Two equal gearboxes drive a toy, so this lid is needed 120,000 times a year. Positions are back and sideways from the output axis, heights from the case's rim. Three 2 mm steel pins at (8.7, 7.3), (16.7, 0.5) and (24.4, 6.9) end 1 mm above the rim; their gears end 0.4, 5.4 and 8 mm below it.

The output shaft's acetal bush has a flange 8.6 mm across, whose face lies 5.2 up, and a journal 5.4 mm across and 2 long beyond it, with a 0.3 mm chamfer at its end. A clutch 9.2 mm across turns underneath. The case takes 2.3 mm screws at (11, -8.8), (19.3, 15.8) and (39.2, 0). Two posts of the toy's body, with 3.15 mm holes 4.2 deep, press on the lid 2 mm up, at (10, 13.5) and (28, -5). At the far end of one gearbox the body's wall leans over the lid, 14° from upright; at the rim's height it is 42.7 back. The output gear pushes its shaft sideways with 13 N.

The lid holds the far ends of the output shaft and the three pins, so it has to be accurate more than strong. A flat ABS moulding, 2 mm thick, with all its bosses along the draw, gives that cheaply.

Three bosses hang down to within 0.15 mm of their gears, which keeps the gears in place without rubbing. Their blind bores, 2.08 mm across half way down, take the pins' ends and stop 0.1 mm beyond them, so the pins can't wander out. With its draft the longest bore narrows to 2.0 mm at its pin's end, which goes in with a light push.

The clutch needs height, so the lid rises there into a turret, 7 mm above the rim and 12.4 across at its top. The roof has a 5.55 mm hole for the bush and is 1.6 mm thick. The hole's lead-in and the journal's chamfer leave 1.2 mm of that to bear. All 13 N on it would give 13 / (5.4 x 1.2) = 2.0 MPa.

Two 2.9 mm pegs, 4 mm high, enter the body's posts and locate the gearbox. The far edge is bevelled at 35° to clear the body's wall. Three 2.5 mm holes pass the screws.

The model, in FreeCAD:

```python
"""Gear lid, in place on its case: z = 0 is the case's underside, 16 mm below its rim. x runs forward from the output axis, so places behind it have a negative x."""

import math
import FreeCAD as App
import Part
from FreeCAD import Vector

DRAFT = 0.7  # degrees, on posts and ribs
FAR = 60  # beyond any wall
CLEAR_D = 2.5
LEAD = 0.3
MODULE = 0.5
PLAY = 0.05
STAGES = (10, 35), (10, 32), (10, 30), (8, 24)  # pinion and wheel, from the output back to the motor
ZIGZAG = 40  # degrees by which the train folds
CASE_PLAN = (11.4, -11.3), (11.4, 9), (-3, 18.2), (-28, 18.2), (-42.3, 10), (-42.3, -9.5), (-30, -11.3)
CASE_CORNER = 8
CASE_FLOOR = 1.6
CASE_H = 16
LID_T = 2
TURRET_H = 23
TURRET_D = 12.4
CASE_SCREWS = ((-11, -8.8), (-19.3, 15.8), (-39.2, 0))
CASE_PEGS = ((-10, 13.5), (-28, -5))
WHEEL_Z, WHEEL_T, PINION_T = (11, 8.2, 5.4, 2.8), 2, (5.4, 3.2, 3.2)  # from the output back
PIN_D = 2
PIN_L = 16
BUSH_D = 5.4
BUSH_PLAY = 0.15


def sin(a):
    return math.sin(math.radians(a))


def cos(a):
    return math.cos(math.radians(a))


def tan(a):
    return math.tan(math.radians(a))


def polar(r, a, about=(0, 0)):
    return about[0] + r * cos(a), about[1] + r * sin(a)


def cone(at, start, end):
    """A round piece about z between two (radius, z) corners."""
    (r1, z1), (r2, z2) = start, end
    base, way = Vector(*at, z1), Vector(0, 0, z2 - z1)
    if r1 == r2:
        return Part.makeCylinder(r1, abs(z2 - z1), base, way)
    return Part.makeCone(r1, r2, abs(z2 - z1), base, way)


def post(at, tip, root, d, draft=DRAFT):
    """A round post, or the hole that one leaves: d across at z = tip, and wider by its draft at z = root."""
    return cone(at, (d / 2, tip), (d / 2 + abs(root - tip) * tan(draft), root))


def peg(at, tip, root, d, draft=DRAFT):
    """A post with a lead-in at its tip."""
    shoulder = (d / 2, tip + math.copysign(LEAD, root - tip))
    lead = cone(at, (d / 2 - LEAD, tip), shoulder)
    return lead.fuse(cone(at, shoulder, (d / 2 + abs(root - tip) * tan(draft), root)))


def bore(at, mouth, floor, d, draft=0.55):
    """A hole with a lead-in at its mouth; it is d across half way down."""
    way, more = math.copysign(1, floor - mouth), abs(floor - mouth) / 2 * tan(draft)
    shoulder = (d / 2 + more, mouth + LEAD * way)
    lead = cone(at, (d / 2 + more + LEAD + 0.1, mouth - 0.1 * way), shoulder)
    return lead.fuse(cone(at, shoulder, (d / 2 - more, floor)))


def outline(corners, z, r):
    """A convex polygon, counterclockwise, with corners of radius r."""
    points = [Vector(*p, z) for p in corners]
    marks = []
    for a, b, c in zip(points[-1:] + points[:-1], points, points[1:] + points[:1]):
        u, v = (b - a).normalize(), (c - b).normalize()
        bend = u.getAngle(v)
        out = (u - v).normalize()
        radius = min(r, 0.48 * min((b - a).Length, (c - b).Length) / math.tan(bend / 2))
        run = radius * math.tan(bend / 2)
        marks.append((b - u * run, b - out * (radius / math.cos(bend / 2) - radius), b + v * run))
    edges = []
    for mark, after in zip(marks, marks[1:] + marks[:1]):
        edges += [Part.Arc(*mark).toShape(), Part.LineSegment(mark[2], after[0]).toShape()]
    return Part.Wire(edges)


AXES = [(0, 0)]  # output, three pins, motor
for stage, teeth in enumerate(STAGES):
    AXES.append(polar(MODULE * sum(teeth) / 2 + PLAY, 180 - ZIGZAG * (-1) ** stage, AXES[-1]))


def turret(inset=0.0):
    return post((0, 0), TURRET_H - inset, CASE_H - inset, TURRET_D - 1.7 * inset)


top, bosses = CASE_H + LID_T, [(p, z + WHEEL_T + t + 0.15) for p, z, t in zip(AXES[1:4], WHEEL_Z[1:], PINION_T)]
lid = Part.Face(outline(CASE_PLAN, CASE_H, CASE_CORNER)).extrude(Vector(0, 0, LID_T))
lid = lid.multiFuse([turret(), *[peg(p, top + 4, top, 2.9) for p in CASE_PEGS], *[post(p, z, CASE_H, 3.9) for p, z in bosses]]).removeSplitter()
for hole in [turret(CASE_FLOOR), bore((0, 0), TURRET_H - CASE_FLOOR, FAR, BUSH_D + BUSH_PLAY, 0),
             *[bore(p, z, PIN_L + 1.1, PIN_D + 0.08) for p, z in bosses],
             *[post(p, 0, FAR, CLEAR_D, 0) for p in CASE_SCREWS]]:
    lid = lid.cut(hole)

# a bevel clears the rump's wall
x, run = CASE_PLAN[4][0] + 0.9, 4 * tan(35)
corners = [Vector(x - run, -30, top - 4), Vector(x + run, -30, top + 4), Vector(x - run, -30, top + 4)]
wedge = Part.Face(Part.makePolygon(corners + corners[:1])).extrude(Vector(0, 60, 0))

result = lid.cut(wedge).removeSplitter()
Part.show(result)
```
